Two of these, one on each side, tie an engine to a helicopter's frame and hold the radiator ahead of it. That makes 300 a year.

Origin at the lower frame bolt, x forward, z up. Frame: M8 at (0, 0) and (0, 48). Engine lugs: M8 at (38, 84) and (138, 84). Radiator: M6 at (291, 282) and (375, 250). Exhaust stay and guard: M5 studs at (28, 52) and (150, 52). The faces of frame, engine and radiator lie in one vertical plane on each side; the exhaust stay and the guard's pillars go on the plate's outer side. The cylinders stick out through that plane from x 15 to 131 and z 122 to 206, and so does the muffler, 114 across and centred at (73, -51). The plate must pass round them.

Per machine the engine weighs 18 kg, the radiator with its hood and water about 3.5 kg, the exhaust about 2 kg. Allow 3 g in a hard landing, plus engine vibration. It gets hot, wet and dirty.

With the faces of frame, engine and radiator in one plane, a flat plate will do, and the same one fits left and right. It is laser-cut from 3 mm 6061-T6, with no bends and no tooling.

The body ties frame bolts to engine lugs below the cylinders, and clears the muffler by 11. Half the engine at 3 g is 270 N, centred 88 ahead of the frame bolts. With the radiator's 52 N at 333 ahead and the exhaust's 30 N at 73, that is about 900 N a bolt over their 48 mm spacing, easy for M8.

From the front lug an arm about 31 deep climbs ahead of the cylinders to the radiator. At 3 g it carries 52 N on a lever of about 153 mm: 8 N m / 480 mm³ = 17 MPa. That low figure leaves room for vibration. The arm ends in a broad head that takes both radiator screws. Corners are rounded by 7, and there is a window between the engine lugs.

CAD program (OpenSCAD, mm):

```openscad
// Engine plate. Ties the engine to the frame, and reaches up to carry the radiator.
// Drawn flat, with x forward and y up; the lower frame bolt is at (212, 356).

$fn = 96;

ENGINE_PLATE_T = 3;
PLATE_BOLTS = [[212, 356], [212, 404]];
ENGINE_LUGS = [[250, 440], [350, 440]];
GUARD_POSTS = [[240, 408], [362, 408]];
RADIATOR_AT = [545, 0, 622];
RADIATOR_TILT = 21;
RADIATOR_BOLTS = [-45, 45];

RADIATOR_LUGS = [
    for (x = RADIATOR_BOLTS)
        [RADIATOR_AT[0] + x * cos(RADIATOR_TILT), RADIATOR_AT[2] - x * sin(RADIATOR_TILT)]
];

// A polygon with its inner and outer corners rounded by r.
module outline(points, r) {
    offset(r = r) offset(delta = -r)
        offset(r = -r) offset(delta = r)
            polygon(points);
}

module rect(u0, u1, v0, v1, r) {
    outline([[u0, v0], [u1, v0], [u1, v1], [u0, v1]], r);
}

module holes(centres, d) {
    for (p = centres)
        translate(p) circle(d = d);
}

module plate() {
    linear_extrude(height = ENGINE_PLATE_T)
        difference() {
            outline([
                [198, 342], [228, 342], [258, 394], [384, 394],
                [606, 596], [596, 618], [490, 658], [482, 636],
                [544, 582], [400, 454], [234, 454], [198, 418]
            ], 7);
            rect(268, 334, 412, 438, 10);
            holes(concat(PLATE_BOLTS, ENGINE_LUGS), 9);
            holes(RADIATOR_LUGS, 6.6);
            holes(GUARD_POSTS, 5.5);
        }
}

plate();
```
